Shaft of a 1 kW servo motor, from the customer's coupling to the encoder. Stations run from the mounting face, positive into the motor.

- Customer's end: 24 h6 from -55 to -5; keyway 8 wide, 4 deep, 36 long, 5 from the tip; M8 thread 20 deep.
- Lip seal for 30 mm, at -2.7 to 4.3.
- Front bearing 30 x 62 x 16, from 10.5, fixed both ways.
- Two rotor cores, bore 32, from 34 to 84, pressed on; key 10 x 8 x 32.
- Brake hub, bore 25, from 86 to 108, slid on from behind and held there by a circlip 25 x 1.2; key 8 x 7 x 18.
- Rear bearing 20 x 47 x 14, from 119.3.
- Encoder coupling: a PEEK disc 16 across from 135.1, with a slot 5 wide and 3.2 deep across its face. No play allowed.
- Loads: 14.4 N m, 980 N sideways at the tip, 490 N endways.
- 12,000 a year.

Everything must slide on from one end or the other, so the diameters fall both ways from a 38 mm collar between 26.5 and 34. The collar stops the front bearing on one side and the cores on the other. A circlip groove of 28.6 mm holds the bearing from the front.

C45 is turned from both ends on centres; the seal's track is hardened and the journals ground. Reliefs 2 mm wide let the wheel run out. The worst is behind the 24 mm end: 980 N x 50 mm on a 23.5 mm root gives 39 MPa, well within C45.

- Bearing seats are 30.01 and 20.01, a light press.
- The core seat is 32.04, a firm press; the hub seat is 24.97, so the brake slides on.
- All three keyways lie on one side and are milled from one direction.
- The tail ends in a tang 5.03 wide, each flat held to 0.009 either way, so it can be as narrow as 5.012. The 5 mm slot then pinches it by only 0.012. At 100 °C the PEEK slot has grown 5 x 80 x (47 - 11) x 10^-6 = 0.014 mm more than the steel tang, so the narrowest tang has 0.002 of play hot, which misses the brief. Each flat must be held to 0.005 instead, and the slot be no wider than 5.00: the pinch is then at least 0.02, and 0.006 of it is left hot.

The model, in build123d:

```python
"""Shaft."""

import math
from build123d import *

LEAD_IN = 0.5
TAP_DRILL = {3: 2.5, 4: 3.3, 5: 4.2, 8: 6.8}
MOUTH = 0.3  # countersink at a hole's mouth
POINT = math.tan(math.radians(20))  # height of a 140 degree drill point for each mm of radius
SEAL = (30, 45, 7)  # shaft, bore, width
FRONT_BEARING = (30, 62, 16)
FRONT_BEARING_AT = 10.5
RETAINER_AT = FRONT_BEARING_AT + FRONT_BEARING[2]
STACK_AT, SHEET_T, SHEETS = 34, 0.5, 100
STACK_L = SHEETS * SHEET_T
STACK_MID_AT = STACK_AT + STACK_L / 2
CORE_BORE = 32
ROTOR_KEY = (10, 8, 32, 5, 3.3)  # DIN 6885: width, height, length, depth in the shaft and in the hub
HUB_AT, HUB_L, HUB_BORE = 86, 22, 25
HUB_KEY, HUB_KEY_AT = (8, 7, 18, 4, 3.3), 97.5
REAR_BEARING = (20, 47, 14)
REAR_BEARING_AT = 119.3
COUPLING_SLOT = 5
TANG_AT, TANG_W, TANG_L = 134.3, COUPLING_SLOT + 0.03, 3.2
SHAFT_OUT, SHAFT_D, SHOULDER_AT, COLLAR_D = 55, 24, -5, 38
KEYWAY, KEYWAY_FROM_TIP = (8, 4, 36), 5  # width, depth, length
TIP_HOLE = (20, 24)  # depth of thread and of drill
FRONT_CLIP = (28.6, 1.6, 1.5, 5, 3.5)  # DIN 471: groove diameter and width, ring thickness, lug, back
HUB_CLIP = (23.9, 1.3, 1.2, 4.4, 3)
RELIEF_W, RELIEF_DEPTH = 2, 0.25
TAIL_D, TAIL_END_AT = 14, TANG_AT + TANG_L  # its tang drives the encoder
TIP_CENTRE, TAIL_CENTRE = 10, 3.4  # mouths of the 60 degree centres
END_R, TRACK_SHAFT_R = (SHAFT_D - 0.01) / 2, (SEAL[0] - 0.05) / 2  # h6, h9
FRONT_SEAT_R, REAR_SEAT_R = (FRONT_BEARING[0] + 0.01) / 2, (REAR_BEARING[0] + 0.01) / 2  # k5
CORE_SEAT_R, HUB_SEAT_R = (CORE_BORE + 0.04) / 2, (HUB_BORE - 0.03) / 2


def outline(points, plane=Plane.XY):
    """A closed outline; a third number rounds that corner."""
    if sum(a[0] * b[1] - b[0] * a[1] for a, b in zip(points, points[1:] + points[:1])) < 0:
        points = points[::-1]
    with BuildSketch(plane) as sketch:
        Polygon(*[p[:2] for p in points], align=None)
        for x, y, radius in (p for p in points if len(p) == 3):
            fillet(sketch.vertices().sort_by_distance((x, y, 0))[0], radius)
    return sketch.sketch


def section(points):
    """Half a section of a round piece, from (radius, z) points."""
    return outline(points, Plane.XZ)


def ring_section(inner, outer, low, high, edge=0):
    if not edge:
        return section([(inner, low), (outer, low), (outer, high), (inner, high)])
    return section([(inner, low + edge), (inner + edge, low), (outer - edge, low), (outer, low + edge), (outer, high - edge), (outer - edge, high), (inner + edge, high), (inner, high - edge)])


def mouths(points, z, front=False):
    """Places for holes that are drilled from behind, or from the front."""
    return [Location((x, y, z), (180 if front else 0, 0, 0)) for x, y in points]


def tapped_hole(d, thread, drilled):
    r, core = d / 2, TAP_DRILL[d] / 2
    with BuildPart() as hole:
        revolve(section([(0, 0), (r + MOUTH, 0), (r, -MOUTH), (r, -thread), (core, -thread), (core, -drilled), (0, -drilled - core * POINT)]), Axis.Z)
    return hole.part


FRONT_CLIP_AT, HUB_CLIP_AT = FRONT_BEARING_AT - FRONT_CLIP[1], HUB_AT + HUB_L
SHAFT_FRONT = [(END_R - 1, -SHAFT_OUT), (END_R, 1 - SHAFT_OUT), (END_R, SHOULDER_AT), (TRACK_SHAFT_R - 0.8, SHOULDER_AT), (TRACK_SHAFT_R, SHOULDER_AT + 2), (TRACK_SHAFT_R, FRONT_CLIP_AT),
               (FRONT_SEAT_R, FRONT_BEARING_AT), (FRONT_SEAT_R, RETAINER_AT), (COLLAR_D / 2 - LEAD_IN, RETAINER_AT), (COLLAR_D / 2, RETAINER_AT + LEAD_IN)]
SHAFT_REAR = [(TAIL_D / 2 - LEAD_IN, TAIL_END_AT), (TAIL_D / 2, TAIL_END_AT - LEAD_IN), (TAIL_D / 2, TANG_AT), (REAR_SEAT_R - LEAD_IN, TANG_AT),
              (REAR_SEAT_R, TANG_AT - LEAD_IN), (REAR_SEAT_R, REAR_BEARING_AT), (HUB_SEAT_R - MOUTH, REAR_BEARING_AT), (HUB_SEAT_R, REAR_BEARING_AT - MOUTH), (HUB_SEAT_R, HUB_AT),
              (CORE_SEAT_R - LEAD_IN, HUB_AT), (CORE_SEAT_R, HUB_AT - 1.5), (CORE_SEAT_R, STACK_AT), (COLLAR_D / 2 - LEAD_IN, STACK_AT), (COLLAR_D / 2, STACK_AT - LEAD_IN)]
FRONT_GROOVES = [(END_R - RELIEF_DEPTH, SHOULDER_AT - RELIEF_W, RELIEF_W), (FRONT_CLIP[0] / 2, FRONT_CLIP_AT, FRONT_CLIP[1]), (FRONT_SEAT_R - RELIEF_DEPTH, RETAINER_AT - RELIEF_W, RELIEF_W)]
REAR_GROOVES = [(REAR_SEAT_R - RELIEF_DEPTH, REAR_BEARING_AT, RELIEF_W), (HUB_CLIP[0] / 2, HUB_CLIP_AT, HUB_CLIP[1]),
                (HUB_SEAT_R - RELIEF_DEPTH, HUB_AT, RELIEF_W), (CORE_SEAT_R - RELIEF_DEPTH, STACK_AT, RELIEF_W)]
KEYWAYS = [(SHAFT_D / 2 - KEYWAY[1], KEYWAY_FROM_TIP - SHAFT_OUT + KEYWAY[2] / 2, KEYWAY[2], KEYWAY[0]),
           (CORE_BORE / 2 - ROTOR_KEY[3], STACK_MID_AT, ROTOR_KEY[2], ROTOR_KEY[0]),
           (HUB_BORE / 2 - HUB_KEY[3], HUB_KEY_AT, HUB_KEY[2], HUB_KEY[0])]


def keyway_plane(floor, station):
    return Plane((floor, 0, station), x_dir=(0, 0, 1), z_dir=(1, 0, 0))


def centre_hole(mouth):
    r = mouth / 2
    with BuildPart() as cone:
        revolve(section([(0, 0), (r, 0), (0, -r * math.sqrt(3))]), Axis.Z)
    return cone.part


with BuildPart() as shaft:
    revolve(section([(0, -SHAFT_OUT), *SHAFT_FRONT, *SHAFT_REAR[::-1], (0, TAIL_END_AT)]), Axis.Z)
    for root, station, width in FRONT_GROOVES + REAR_GROOVES:
        revolve(ring_section(root, COLLAR_D, station, station + width), Axis.Z, mode=Mode.SUBTRACT)
    for floor, station, length, width in KEYWAYS:
        with BuildSketch(keyway_plane(floor, station)):
            SlotOverall(length, width)
        extrude(amount=10, mode=Mode.SUBTRACT)
    with Locations([(0, s * (TANG_W + TAIL_D) / 2, TANG_AT) for s in (1, -1)]):
        Box(2 * TAIL_D, TAIL_D, TANG_L, align=(Align.CENTER, Align.CENTER, Align.MIN), mode=Mode.SUBTRACT)
    with Locations(mouths([(0, 0)], -SHAFT_OUT, front=True)):
        add(tapped_hole(8, *TIP_HOLE), mode=Mode.SUBTRACT)
        add(centre_hole(TIP_CENTRE), mode=Mode.SUBTRACT)
    with Locations(mouths([(0, 0)], TAIL_END_AT)):
        add(centre_hole(TAIL_CENTRE), mode=Mode.SUBTRACT)

result = shaft.part
```
